Design the cover that closes a shallow tray holding an abrasive disk, which must be seen but not touched. Datum is the centre of the table under the tray. The tray's outer walls measure 126 by 123 mm at table height, lean in 5° and end in a deck 16.5 mm up. Its 140 mm square flange, top at 0.5 mm, is notched on the left from the middle to 30 mm forward. Four grooves, 12 mm long, 1.8 mm in radius and 1.1 mm deep, lie 12 mm up in the longer front and back walls, 39 mm either side of centre. The disk's tips reach 12.7 mm up. A 92 by 54 mm label needs a flat place on top, its centre 8.5 mm right and 31 mm forward. The closed pack may be 20 mm high. It is opened by hand and thrown away; 20,000 are needed a year.

The disk has to be seen, and the lid is thrown away, so it is 0.5 mm clear PETG, vacuum formed and trimmed at the flange. The walls follow the tray's 5° lean with 0.2 mm of play, which also gives the draft to leave the tool.

Four beads, 1.1 mm proud, drop into the tray's grooves. After the play they overlap the wall by 0.9 mm at their own height. The thin walls bow out to let them pass, and flange on flange is the stop.

The top is at 18 mm. Its inner face clears the tips by 4.8 mm and the deck by 1 mm, so a lid pressed near its edge lands on the deck first. The top is flat and plain. The label just fits: its front edge ends about 0.15 mm short of the rounded edge, so it must be placed with care. A thumb notch 30 mm wide and 3.5 mm deep sits behind the tray's notch on the left edge. Each bares the other flange, and the two are pulled apart there.

The model, in CadQuery:

```python
"""Lid."""

import cadquery as cq
import math

WALL, DRAFT, PLAY = 0.5, 5, 0.2
FLANGE, FLANGE_R = 140, 7
NOTCH_R, NOTCH_DEPTH, NOTCH_Y = 34, 3.5, 15  # thumb notches in the left edge: one in each flange bares the other flange as a tab
FOOT_X, FOOT_Y = 125, 122  # underside of the tray's wall: oblong, so that the lid goes home only where its beads meet the grooves
CORNER_R, EDGE_R, FOOT_R = 7, 1.5, 2
LID_Z = 18
BEAD_L, BEAD_SPAN, BEAD_Z = 9, 78, 12  # snap beads in the front and back walls
BEAD_R, BEAD_DEPTH, BEAD_BLEND = 2.3, 1.1, 0.5
BED = 3  # plate under a pack form


def bead(length, radius):
    """A round-ended bead along Y."""
    end = length / 2
    k = radius * math.sqrt(0.5)
    return (
        cq.Workplane()
        .moveTo(0, -end - radius)
        .threePointArc((k, -end - k), (radius, -end))
        .lineTo(radius, end)
        .threePointArc((k, end + k), (0, end + radius))
        .close()
        .revolve(360, (0, 0, 0), (0, 1, 0))
    )


def pack_form(grow, flange_z, top_z, notch_y):
    """All that lies under one face of the tray or lid; grow is its distance from the tray's underside, notch_y the place of its thumb notch."""
    bead_y = FOOT_Y / 2 - BEAD_Z * math.tan(math.radians(DRAFT)) + BEAD_R - BEAD_DEPTH
    groove = bead(BEAD_L, BEAD_R - grow)
    foot = cq.Sketch().rect(FOOT_X + 2 * grow, FOOT_Y + 2 * grow).vertices().fillet(CORNER_R + grow)
    form = (
        cq.Workplane()
        .placeSketch(foot)
        .extrude(top_z, taper=DRAFT)
        .faces(">Z")
        .edges()
        .fillet(EDGE_R + grow)
    )
    outline = (
        cq.Sketch()
        .rect(FLANGE, FLANGE)
        .vertices()
        .fillet(FLANGE_R)
        .reset()
        .push([(NOTCH_DEPTH - NOTCH_R - FLANGE / 2, notch_y)])
        .circle(NOTCH_R, mode="s")
    )
    flange = cq.Workplane(origin=(0, 0, -BED)).placeSketch(outline).extrude(BED + flange_z)
    inside = FOOT_X / 2 + 2  # between the wall and the notch
    form = (
        form.union(flange)
        .edges(
            cq.selectors.BoxSelector(
                (-inside, -inside, flange_z - 0.1), (inside, inside, flange_z + 0.1), boundingbox=True
            )
        )
        .fillet(FOOT_R - grow)
    )
    for angle in (90, 270):
        for y in (-BEAD_SPAN / 2, BEAD_SPAN / 2):
            form = form.cut(groove.translate((bead_y, y, BEAD_Z)).rotate((0, 0, 0), (0, 0, 1), angle))
    walls = form.faces().filter(lambda face: len(face.innerWires()) == 2).vals()
    rims = [edge for wall in walls for wire in wall.innerWires() for edge in wire.Edges()]
    return form.newObject(rims).fillet(BEAD_BLEND + grow)


def lid_form(grow):
    """The lid's inside (grow 0) or outside (grow WALL)."""
    return pack_form(WALL + PLAY + grow, WALL + grow, LID_Z - WALL + grow, NOTCH_Y)


result = lid_form(WALL).cut(lid_form(0))
```
